This is the base of a telescopic lifting column, twelve a year. Datum: the column's axis, x across, y along.

It rests on two ledges whose inner edges are 284 mm apart in y. They have M16 threads at x = ±55 and ±165, y = ±172, and 12 mm guide dowels at (110, 172) and (-110, -172). On top stand the column's flange, using the same bolts, and a screw-bearing housing with an 80 mm spigot 20 mm long and four M8 threads on a 104 mm circle at 45 degrees. Underneath, a worm box 100 mm wide bears flat round the axis, held by M8 screws at x = ±38, y = -77 and 103. Two chain posts stand on top at x = ±63, y = -96 to -74. Below each chain bolt, at (±63, -58), an M12 x 1 switch looks up.

The screw presses down with 15 kN, 32 kN at the drive's peak. Each chain normally pulls its post up with 3.6 kN.

Everything here meets on one flat plane, so I make it a single plate, 400 mm square and 20 mm thick, laser-cut from S235. The holes are drilled and tapped in a jig, and the 80 mm seat is bored, because it centres the screw over the worm box.

The plate spans 284 mm between the ledges. With 32 kN in the middle, and only the 320 mm beside the bore counted, the stress is 32,000 x 284 / 4 / 21,300 = 107 MPa. At the normal 15 kN it is half that.

The four housing screws come from below and are countersunk, since the worm box covers them and has to sit flat. Rolled 20 mm plate can be 0.6 mm thin, and a 20 mm spigot then stands out below and holds the worm box off the plate. So does the screw, which hangs in the housing and sinks with it: on a full 20 mm its shoulder already touches the worm wheel's hub. I therefore ask the housing's designer to shorten the spigot to 19 mm, and the screw's designer to cut the shoulder back 1 mm higher. On the thinnest plate, 19.4 mm, the spigot then ends 0.4 mm inside the plate and the shoulder 0.4 mm over the hub. The plate itself needs no change, but until both have agreed, the worm box isn't sure to sit flat. The dowel holes are 13 mm for 12 mm dowels: they only lead the column onto its bolts, which have 17.5 mm holes. The two switches screw straight into the plate. The chain posts are welded on.

The part in FreeCAD (millimetres):

```python
"""Column foot."""

import math
import FreeCAD as App
import Part
from FreeCAD import Vector

FOOT = (400, 20)
FOOT_BOLTS_X, FOOT_BOLT_Y, FOOT_DOWEL_X, FOOT_DOWEL_HOLE = (-165, -55, 55, 165), 172, 110, 13  # the dowels only lead the column onto its bolt holes
HOUSING_SPIGOT = 80
HOUSING_SCREWS = 104
WORM_BOX_SCREWS = [(x, y) for x in (-38, 38) for y in (-77, 103)]
CHAIN_X = 63
CHAIN_R = 58
CLEAR = {3: 3.4, 4: 4.5, 5: 5.5, 6: 6.6, 8: 9, 10: 11, 12: 13.5, 16: 17.5}  # clearance holes, ISO 273
SINK = 2.24  # ISO 10642 head over thread


def circle_of(d, count, first=0):
    return [(d / 2 * math.cos(a), d / 2 * math.sin(a)) for a in (math.radians(first + 360 * k / count) for k in range(count))]


def holes(shape, d, z0, z1, at=((0, 0),)):
    return shape.cut([Part.makeCylinder(d / 2, abs(z1 - z0), Vector(x, y, min(z0, z1))) for x, y in at])


def sunk_holes(shape, screw, z0, z1, at):
    """Clearance holes from z0 to z1, countersunk at z1."""
    shape = holes(shape, CLEAR[screw], z0, z1, at)
    r = SINK * screw / 2
    return shape.cut([Part.makeCone(r, 1, r - 1, Vector(x, y, z1), Vector(0, 0, z0 - z1)) for x, y in at])


def slab(w, h, r, thickness):
    """A plate with round corners."""
    box = Part.makeBox(w, h, thickness, Vector(-w / 2, -h / 2, 0))
    corners = [e for e in box.Edges if e.BoundBox.ZLength > thickness / 2]
    return box.makeFillet(r, corners)


FOOT_BOLTS = [(x, y) for x in FOOT_BOLTS_X for y in (-FOOT_BOLT_Y, FOOT_BOLT_Y)]
FOOT_DOWELS = [(FOOT_DOWEL_X, FOOT_BOLT_Y), (-FOOT_DOWEL_X, -FOOT_BOLT_Y)]
HOUSING_BOLTS = circle_of(HOUSING_SCREWS, 4, 45)  # driven from under the foot, and sunk clear of the worm box
FIXED_ANCHORS = [(x, -CHAIN_R) for x in (-CHAIN_X, CHAIN_X)]

foot = slab(FOOT[0], FOOT[0], 15, FOOT[1])
foot = holes(foot, HOUSING_SPIGOT, 0, FOOT[1])
foot = sunk_holes(foot, 8, FOOT[1], 0, HOUSING_BOLTS)
foot = holes(foot, 8, 0, FOOT[1], WORM_BOX_SCREWS)
foot = holes(foot, CLEAR[16], 0, FOOT[1], FOOT_BOLTS)
foot = holes(foot, FOOT_DOWEL_HOLE, 0, FOOT[1], FOOT_DOWELS)
foot = holes(foot, 12, 0, FOOT[1], FIXED_ANCHORS)

result = foot
Part.show(result)
```
